- Shields a wheel's gearbox from clods and foliage on a carrier that straddles a crop ridge.
- Datum: the wheel axis on the inboard face of the plate that carries the gearbox; x forward, y up, depth measured inboard.
- The gearbox fills x = ±82, y = −100 to 130, and a depth of 130 mm.
- A motor stands on top of it. The motor's cable box starts at y = 240 and must stay reachable.
- Fixing points: M6 threads in the plate at x = ±103, y = ±70. The plate spans x = ±114.
- The crop begins at a depth of 200 mm.
- No load but knocks. It comes off whenever the gearbox is serviced.
- Mud, rain and gearbox heat. 60 a year.

A guard that is often removed should be light and need no paint, so I fold it from 2 mm aluminium 5052-H32. The alloy bends well and resists wet soil. Laser cutting and four bends need no tool of its own.

The section is a hat: a back, two side walls and two ears. Inside it is 172 mm wide and 138 mm deep, which leaves 4 mm beside the gearbox and 8 mm behind it. The outer depth of 140 mm keeps it well clear of the crop.

It runs from y = −125 to 190. That covers the gearbox and the motor's foot, and ends 50 mm below the cable box. Top and bottom stay open, so the motor passes through, soil falls out and warm air rises.

The ears reach x = ±113, just inside the plate's edge. Four 7 mm holes give the M6 screws some play for folding errors.

The model, in build123d:

```python
"""Drive cover. z = 0 is the outer face of the back, 140 mm inboard of the datum, and z runs outboard to the plate."""

from math import hypot
from build123d import *

SIDES = (1, -1)  # both ways along x and y
COVER_T, COVER_HALF, COVER_DEEP, COVER_ZS, COVER_SCREW = 2, 88, 140, (-125, 190), (103, 70)
LOW = (Align.CENTER, Align.CENTER, Align.MIN)
Z = Vector(0, 0, 1)


def holes(d, starts, way, depth):
    with Locations(*[Plane(start, z_dir=way) for start in starts]):
        Cylinder(d / 2, depth, align=LOW, mode=Mode.SUBTRACT)


def outline_of(corners, plane=Plane.XY):
    """A face through corners (x, y) or (x, y, radius)."""
    with BuildSketch(plane) as face:
        Polygon(*[c[:2] for c in corners], align=None)
        for x, y, r in (c for c in corners if len(c) == 3):
            fillet(face.vertices().sort_by_distance((x, y, 0))[0], r)
    return face.sketch


def panel(corners, t, plane=Plane.XY, mode=Mode.ADD):
    extrude(outline_of(corners, plane), amount=t, dir=plane.z_dir, mode=mode)


def past_bend(plane, a, b, angle, t):
    """The axis of a bend that starts on the edge a to b (the sheet lies to its left), and the plane of the wall after it: x along the edge from b to a, y away from the bend."""
    a, b = plane.from_local_coords(a), plane.from_local_coords(b)
    axis = Axis(b + plane.z_dir * (2 * t if angle > 0 else -t), (a - b) * (1 if angle > 0 else -1))
    swing = lambda v: v.rotate(Axis((0, 0, 0), axis.direction), abs(angle))
    return axis, Plane(axis.position + swing(b - axis.position), x_dir=a - b, z_dir=swing(plane.z_dir))


def flange(plane, a, b, angle, t, wall, r=0):
    """A bend with an inner radius of t and the wall after it: a length, or its corners. Gives the wall's plane."""
    axis, after = past_bend(plane, a, b, angle, t)
    revolve(Face(Wire.make_polygon([plane.from_local_coords(p) for p in ((*a, 0), (*b, 0), (*b, t), (*a, t))])), axis, abs(angle))
    edge = hypot(b[0] - a[0], b[1] - a[1])
    panel(wall if isinstance(wall, list) else [(0, 0), (edge, 0), (edge, wall, r)[:3 if r else 2], (0, wall, r)[:3 if r else 2]], t, after)
    return after


t, (low, high) = COVER_T, COVER_ZS
half = COVER_HALF - 2 * t
with BuildPart() as part:
    panel([(-half, low), (half, low), (half, high), (-half, high)], t)
    for a, b in (((half, low), (half, high)), ((-half, high), (-half, low))):
        wall = flange(Plane.XY, a, b, 90, t, COVER_DEEP - 4 * t)
        flange(wall, (high - low, COVER_DEEP - 4 * t), (0, COVER_DEEP - 4 * t), -90, t, 23, 4)
    holes(7, [(s * COVER_SCREW[0], k * COVER_SCREW[1], COVER_DEEP) for s in SIDES for k in SIDES], -Z, t)

result = part.part
```
